Two floor devices hang under the nose of a guided vehicle and a charging collector under its tail. One bracket design should serve both ends: 120 a year. Measure from the floor and the vehicle's centre line. The end beam is a vertical steel face with M5 threads 80 mm up, at 60 mm to one side and 150 mm to the other. The magnetic guide sensor, 165 x 30 x 25 mm, sits on the centre line with M4 threads 140 mm apart. Its underside must be 30 mm above the floor. The tag reader, 50 x 36 x 25 mm, and the collector, 110 x 48 x 17 mm, are each centred 145 mm off, on the side of the 150 mm thread, with M4 threads 30 mm apart. All device threads lie 28 mm from the beam and face up. The guide sensor reads a weak magnetic tape, so nothing near it may disturb the field. The devices weigh under 0.4 kg.

A steel bracket would draw the tape's field, so this one is aluminium 5052, 3 mm thick, laser-cut with a single bend. The devices are light, and stiffness comes from the angle section.

The foot's underside is 55 mm above the floor, which puts the 25 mm guide sensor at 30 mm. The foot is 48 mm deep and the upright leg 38 mm high, enough to reach the beam's threads. The length of 285 mm covers the guide sensor and the tag reader beside it; the longer collector overhangs the end by 10 mm.

All four device holes are cut in every bracket. At the tail it is turned round and only the offset pair is used, so there is one part to stock.

The model, in build123d:

```python
"""Sensor bracket. Aluminium, so that it leaves the guide tape's field alone.

x = 0 is the vehicle's centre line, y = 0 the beam's face, and z = 0 the foot's underside, 55 above the floor."""

from build123d import *

X = Vector(1, 0, 0)
Z = Vector(0, 0, 1)
CLEAR = {3: 3.4, 4: 4.5, 5: 5.5, 6: 6.6, 8: 9, 12: 13.5}  # ISO 273 clearance holes
BRACKET_T = 3
BRACKET_X = (-95, 190)
BRACKET_SCREWS = (-60, 150)
SENSOR_Y = 28
GUIDE_SCREWS, MARKER_X, MARKER_SCREWS = 70, 145, 15


def outline(points):
    """A sketch through corners (u, v) or (u, v, radius)."""
    with BuildSketch(mode=Mode.PRIVATE) as sketch:
        Polygon(*[p[:2] for p in points], align=None)
        for u, v, radius in (p for p in points if len(p) > 2):
            fillet(sketch.vertices().sort_by_distance((u, v, 0))[0], radius)
    return sketch.sketch


def folded(points, t, r):
    """The section of a folded sheet: one face runs through the points, the metal lies to their left."""
    points = [Vector(*p) for p in points]
    left = [Z.cross(b - a).normalized() * t for a, b in zip(points, points[1:])]
    near, far = [(points[0].X, points[0].Y)], [tuple(points[0] + left[0])[:2]]
    for p, a, b in zip(points[1:], left, left[1:]):
        q, outside = p + (a + b) * (t * t / (t * t + a.dot(b))), a.cross(b).Z > 0
        near.append((p.X, p.Y, r + t * outside))
        far.append((q.X, q.Y, r + t * (not outside)))
    return outline([*near, (points[-1].X, points[-1].Y), tuple(points[-1] + left[-1])[:2], *far[::-1]])


def boss(d, start, end, points=((0, 0),), plane=Plane.XY, mode=Mode.ADD):
    with Locations(*[plane.location * Pos(u, v, (start + end) / 2) for u, v in points]):
        Cylinder(d / 2, abs(end - start), mode=mode)


def holes(d, points=((0, 0),), plane=Plane.XY, span=(-100, 100)):
    boss(d, *span, points, plane, Mode.SUBTRACT)


FLOOR_SCREWS = (-GUIDE_SCREWS, GUIDE_SCREWS, MARKER_X - MARKER_SCREWS, MARKER_X + MARKER_SCREWS)

with BuildPart() as part:
    extrude(Plane.YZ.offset(BRACKET_X[0]) * folded([(0, 38), (0, 0), (48, 0)], BRACKET_T, 4), BRACKET_X[1] - BRACKET_X[0], X)
    holes(CLEAR[5], [(x, 25) for x in BRACKET_SCREWS], Plane.XZ, (-5, 5))
    holes(CLEAR[4], [(x, SENSOR_Y) for x in FLOOR_SCREWS])

result = part.part
```
